A shuttle's 14 kg battery stands in a tray that holds it sideways. Your part holds it down. A fitter must be able to remove it from above without tools.

Datum: the middle of the battery's top. The battery is 298 long in x. Two pillars stand at x = ±162, with their tops 4 mm above the battery and M5 threads for knurled thumb screws, whose heads are 20 across. A foam strip, 280 x 30 and 6 thick when free, goes between and is squeezed to 4.

Carrying handles lie on the battery from y = ±42 outward. A cover closes the space 56 mm above the battery.

Allow for shocks of 2 g upward, 275 N spread along the foam. One per shuttle, 200 a year, dry.

The strap spans 324 mm between its screws, so bending decides its shape. The foam's 275 N gives 12.7 N·m at the middle. A flat strip 36 x 2 would see over 500 MPa and yield. With both edges bent up 10 mm, the same sheet sees about 126 MPa.

The lips point up, so the underside stays flat for the foam, which is glued to it. Between them there are 32 mm, enough for the 20 mm heads.

At 36 wide it passes between the handles with 24 mm on each side. It is 344 long, 10 mm beyond each screw.

The holes are 6.6 for M5, so the strap drops over both pillars without fiddling.

I cut it by laser from galvanised DX51D and bend it; it needs no further coating indoors.

The part in build123d (millimetres):

```python
"""Battery strap."""

import functools
from build123d import *

TRAY_T = 2
STRAP_W, STRAP_LIP, STRAP_L, PILLAR_X = 36, 10, 344, 162
CLEAR = {3: 3.4, 4: 4.5, 5: 5.5, 6: 6.6, 8: 9, 10: 11, 12: 13.5}


def bent_section(path, t, r, plane):
    """Sheet of thickness t that lies left of a path, bent at its corners to the inside radius r."""
    ways = [(Vector(b) - Vector(a)).normalized() for a, b in zip(path, path[1:])]
    lefts = [Vector(-w.Y, w.X) * t for w in ways]
    shifts = [lefts[0], *((a + b) / (1 + a.dot(b) / t ** 2) for a, b in zip(lefts, lefts[1:])), lefts[-1]]
    near, far = [Vector(p) for p in path], [Vector(p) + s for p, s in zip(path, shifts)]
    with BuildSketch(plane) as section:
        with BuildLine():
            Polyline(*near, *reversed(far), close=True)
        make_face()
        for a, b, p, q in zip(ways, ways[1:], near[1:], far[1:]):
            inside, outside = (q, p) if a.cross(b).Z > 0 else (p, q)
            fillet(section.vertices().sort_by_distance(inside)[0], r)
            fillet(section.vertices().sort_by_distance(outside)[0], r + t)
    return section.sketch


@functools.cache
def make_battery_strap():
    """A channel that lies across the battery on two pillars, with its lips up. Its underside is z = 0, 4 above the battery's top."""
    half = STRAP_W / 2
    with BuildPart() as strap:
        extrude(bent_section([(-half, STRAP_LIP), (-half, 0), (half, 0), (half, STRAP_LIP)], TRAY_T, TRAY_T, Plane.YZ), amount=STRAP_L / 2, both=True)
        with Locations([(s * PILLAR_X, 0) for s in (-1, 1)]):
            Hole(CLEAR[6] / 2)
    return strap.part


result = make_battery_strap()
```
